Liquid poured into a robot's filler runs down a plastic pipe, 50 mm outside and 46 mm inside, which hangs from the body above and ends 70 mm over the tank's lid. The last 3 mm of its outside taper to 48.4 mm. The lid is 20 mm polypropylene with a 54 mm hole under the pipe. Because the tank is moulded, the lid's height can differ by 4 mm either way, and the pipe must slide in from above when the body's top is fitted. We need the part that joins the two and keeps disinfectant and fog, at about 300 Pa, inside. 150 a year.

The joint has to seal while the pipe stands higher or lower, so an O-ring grips the pipe's side and nothing bears on its end. The body is turned from polypropylene, which welds to the lid.

A 53.9 mm spigot fills the lid's hole through its full 20 mm. Above it the socket is 62 mm across and 86 mm high. The pipe then reaches 16 mm into a 20 mm deep seat, with 4 mm left below it for a lid that stands high.

The groove lies 6 to 9 mm below the mouth, so a lid that stands low still keeps the ring on the pipe. It is 54 mm across and 3.15 mm wide. That leaves 2 mm for a 2.5 mm ring, a squeeze of 20 %. The 50.4 mm seat guides the pipe, and a taper at the mouth helps it in. The seated ring is 49 mm inside, so the pipe's tapered end enters it without cutting it. With the lid 4 mm low the pipe still reaches 12 mm in, and its taper ends at the groove's lower edge. Below the seat a 44 mm bore leads into the tank.

The part in FreeCAD (millimetres):

```python
"""Pipe socket. Welded into the lid; takes a 50 pipe on a 50 x 2.5 O-ring."""

import FreeCAD as App
import Part
from FreeCAD import Vector

LID_T = 20
PIPE_D = 50
SOCKET_OUT, SOCKET_SPIGOT, SOCKET_H, SOCKET_DEPTH, SOCKET_RING = 62, 54, 86, 20, 54  # so high that the filler pipe goes between the lathe's centres
SOCKET_GROOVE = SOCKET_H - 9
RING_GROOVE = 3.15


def turned(points):
    """A solid about z from (radius, height) points."""
    profile = Part.makePolygon([Vector(r, 0, z) for r, z in points + points[:1]])
    return Part.Face(profile).revolve(Vector(0, 0, 0), Vector(0, 0, 1), 360)


def groove(root, rim, low, width):
    return turned([(root, low), (rim, low), (rim, low + width), (root, low + width)])


def socket_lines():
    """The outside from the spigot up, and the bore from the mouth down."""
    out, spigot, seat, bore, floor = SOCKET_OUT / 2, SOCKET_SPIGOT / 2 - 0.05, PIPE_D / 2 + 0.2, PIPE_D / 2 - 3, SOCKET_H - SOCKET_DEPTH
    return ([(spigot - 0.8, -LID_T), (spigot, 0.8 - LID_T), (spigot, 0), (out, 0), (out, SOCKET_H)],
            [(seat + 1, SOCKET_H), (seat, SOCKET_H - 2), (seat, floor), (bore, floor), (bore, -LID_T)])


outside, inside = socket_lines()
socket = turned(outside + inside)
socket = socket.cut(groove(PIPE_D / 2, SOCKET_RING / 2, SOCKET_GROOVE, RING_GROOVE))

result = socket
Part.show(result)
```
